This part carries a server blade's serial label and covers its service port. It is pulled out by hand while the blade runs.

Datum: x from the tray's left face, y rearward from the bezel's front, z up from the blade's underside.
- Fill the bezel's gap: x 0 to 16.5, z 133.7 to the top at 179.6, 16.5 deep, flush in front.
- Share the bezel's finger scoop, 11 × 25 and 5.5 deep, centred at x 17.6, z 152.4. The part left of x 13.8 moves with the tab, to clear the port.
- Run between tray (x 1) and circuit board (x 4), above z 139 and ahead of y 140.
- Two fixed posts, 4.2 in diameter, stand at y 32 and 57, z 167.
- Slide 70 mm forward, stop at both ends, stay captive.
- Carry a label of 16 × 50 mm.
- Open with 2 to 4 N.
- UL 94 V-0; 20,000 a year.

I mould head, tongue and catch as one piece in PC-ABS V-0. The head is a shell with walls of mostly 1.5 mm, and it takes its share of the scoop along.

The tongue is 1.6 mm thick and 33 mm high. Two ribs on the board side add 1 mm, so it runs in the 3 mm channel with 0.2 mm to spare on each face. The posts do the guiding: a slot 4.6 mm wide and 99.2 mm long runs over both. Less the posts' 25 mm spacing and one diameter, that leaves exactly 70 mm of travel, and the slot's ends are the stops.

For the catch, a slit frees a finger 2.4 mm wide and 17 mm long beside the slot. Its 1.2 mm bump sits behind the front post. The tab hangs 0.2 mm low on the posts, so passing the front one bends the finger 0.8 mm, which strains its root by 1.3%. The round post climbs the bump's 37° slope to the edge of the crest, where the contact flattens as the finger gives way. The pull peaks at a bend of 0.48 mm and a contact angle of 32°. That bend alone takes 1.7 N sideways, but the pull bears on the bump 2.4 mm above the finger's middle, which stiffens the finger and makes it 2.3 N. With friction of 0.3 there and on the slot's upper edge, the pull is 2.3 × (tan 49° + 0.3) = 3.3 N, within the 2 to 4 N asked for.

A 0.7 mm bump would bend the finger only 0.3 mm and open at 0.84 × (tan 28° + 0.3) = 0.7 N, which misses the 2 N by 1.3 N. The slope is no steeper because the hand pulls 15 mm below the slot: on a steep bump that would lift the tab's front, and the bump could jam on the post.

The model, in FreeCAD:

```python
"""Pull tab."""

import math

import FreeCAD as App
import Part
from FreeCAD import Vector

DRAFT = 0.6
HEIGHT = 179.6
SHEET = 1
WALL = 1.5
BEZEL_D = 16.5
BROW_R = 6.5
TAB_X, TAB_Z, TAB_PULL, TONGUE_X, TONGUE_Z = 16.3, 133.9, 70, 2.8, (140, 173)
DETENT_Y = (32.8, 50)
DETENT_W = 2.4
PLUG_ROOM = 13.8
RECESS_BACK = (5.6, 5)
SCOOP_AT, SCOOP_W, SCOOP_H, SCOOP_CORNER = (17.6, 152.4), 11, 25, 3.6
GRILLE_Y = 21
BOARD_X = 4
TAB_POSTS = [(32, 167), (57, 167)]


def span(size, middle=0):
    return middle - size / 2, middle + size / 2


def block(xs, ys, zs):
    size = [b - a for a, b in (xs, ys, zs)]
    return Part.makeBox(*size, Vector(xs[0], ys[0], zs[0]))


def prism(points, direction):
    return Part.Face(Part.makePolygon(points + points[:1])).extrude(direction)


def shrink(points, distance):
    """Move the sides of a convex polygon inwards."""
    moved = []
    for i, p in enumerate(points):
        u = (points[i - 1] - p).normalize()
        v = (points[(i + 1) % len(points)] - p).normalize()
        moved.append(p + (u + v) * (distance / u.cross(v).Length))
    return moved


def sink(points, depth, taper):
    """A pocket from the front face towards +Y, narrowing as it goes."""
    floor = [p + Vector(0, depth, 0) for p in shrink(points, depth * math.tan(math.radians(taper)))]
    return Part.makeLoft([Part.makePolygon(w + w[:1]) for w in (points, floor)], True, True)


def fillet_along_x(solid, radius, beyond=0):
    """Round the edges parallel to X that lie beyond the given Y."""
    edges = [
        e for e in solid.Edges
        if abs(e.tangentAt(e.FirstParameter).x) > 0.99 and e.CenterOfMass.y > beyond
    ]
    return solid.makeFillet(radius, edges)


def brow_outline(x, inset, back, bottom, top, draft=0):
    """The side profile, with its upper front corner rounded."""
    front = (inset, HEIGHT - 1 - inset)
    points = [Vector(x, y, z) for y, z in [(inset, bottom), (back, bottom), (back, top), front]]
    points = shrink(points, draft)
    radius = BROW_R - inset - draft
    a, b, c, corner = points
    centre = shrink(points, radius)[-1]
    u, v = (c - corner).normalize(), (a - corner).normalize()
    start = corner + u * (centre - corner).dot(u)
    stop = corner + v * (centre - corner).dot(v)
    middle = centre + (corner - centre).normalize() * radius
    curves = [
        Part.LineSegment(a, b),
        Part.LineSegment(b, c),
        Part.LineSegment(c, start),
        Part.Arc(start, middle, stop),
        Part.LineSegment(stop, a),
    ]
    return Part.Wire([curve.toShape() for curve in curves])


def scoop_outline(more=0):
    (x0, x1), (z0, z1), c = span(SCOOP_W + 2 * more, SCOOP_AT[0]), span(SCOOP_H + 2 * more, SCOOP_AT[1]), SCOOP_CORNER + 0.6 * more
    points = [(x0 + c, z0), (x1 - c, z0), (x1, z0 + c), (x1, z1 - c), (x1 - c, z1), (x0 + c, z1), (x0, z1 - c), (x0, z0 + c)]
    return [Vector(x, 0, z) for x, z in points]


def scoop(more):
    hollow = sink(scoop_outline(more), 8, 3)
    barrel = Part.makeCylinder((SCOOP_W + 1 + 2 * more) / 2, HEIGHT, Vector(SCOOP_AT[0], -0.5, 0))
    return hollow.common(barrel)


root, seam, foot = TONGUE_X, TAB_X - 0.1, TAB_Z + 0.3
(first, z), (second, _) = TAB_POSTS
(tip, end), edge = DETENT_Y, z - 2.3

# the left of the finger scoop comes out with the tab
cheek = (
    scoop(WALL)
    .cut(scoop(0))
    .common(block((0, PLUG_ROOM - 0.2), (WALL, RECESS_BACK[1]), (0, HEIGHT)))
)

draft = (seam - root) * math.tan(math.radians(DRAFT))
outline = (0, BEZEL_D, foot, HEIGHT)
inside = (WALL, BEZEL_D + 2, foot + WALL, HEIGHT - WALL + 0.1)
tab = Part.Face(brow_outline(root, *outline)).extrude(Vector(0.8 - root, 0, 0))
tab = tab.fuse(Part.makeLoft([brow_outline(root, *outline), brow_outline(seam, *outline, draft)], True, True))
tab = tab.cut(Part.makeLoft([brow_outline(seam, *inside), brow_outline(root, *inside, draft)], True, True))
tab = tab.fuse(block((root, RECESS_BACK[0]), (1, RECESS_BACK[1]), span(SCOOP_H + 2, SCOOP_AT[1])))

# thumb recess
recess = [Vector(-4, 0, 136.8), Vector(4.7, 0, 143.2), Vector(4.7, 0, 161.6), Vector(-4, 0, 168)]
tab = tab.cut(sink(recess, 2.3, 40))
tab = tab.cut(prism(scoop_outline(), Vector(0, WALL + 0.5, 0)))
tab = tab.fuse(cheek)

# carries the serial label
tongue = block((SHEET + 0.2, root), (BEZEL_D - 3, second + TAB_PULL + 8), TONGUE_Z)
tab = tab.fuse(fillet_along_x(tongue, 2))
for v in (TONGUE_Z[0] + 3, TONGUE_Z[1] - 1.5):
    tab = tab.fuse(block((root, BOARD_X - 0.2), (GRILLE_Y, second + TAB_PULL + 5), span(1.2, v)))

# runs on two standoffs
window = block((0, root), (first - 2.1, second + TAB_PULL + 2.1), span(4.6, z))
tab = tab.cut(fillet_along_x(window, 2))

# a sprung finger keeps it in
slit = prism(
    [
        Vector(0, tip - 1.5, z),
        Vector(0, tip - 1.5, edge - DETENT_W - 1.5),
        Vector(0, end, edge - DETENT_W - 1.5),
        Vector(0, end, edge - DETENT_W),
        Vector(0, tip, edge - DETENT_W),
        Vector(0, tip, z),
    ],
    Vector(root, 0, 0),
)
tab = tab.cut(fillet_along_x(slit, 0.5, end - 0.1))
tab = tab.fuse(
    prism(
        [
            Vector(root, tip, edge),
            Vector(root, tip + 1.6, edge + 1.2),
            Vector(root, tip + 2.4, edge + 1.2),
            Vector(root, tip + 4.8, edge),
        ],
        Vector(SHEET + 0.2 - root, 0, 0),
    )
)

result = tab.removeSplitter()
Part.show(result)
```
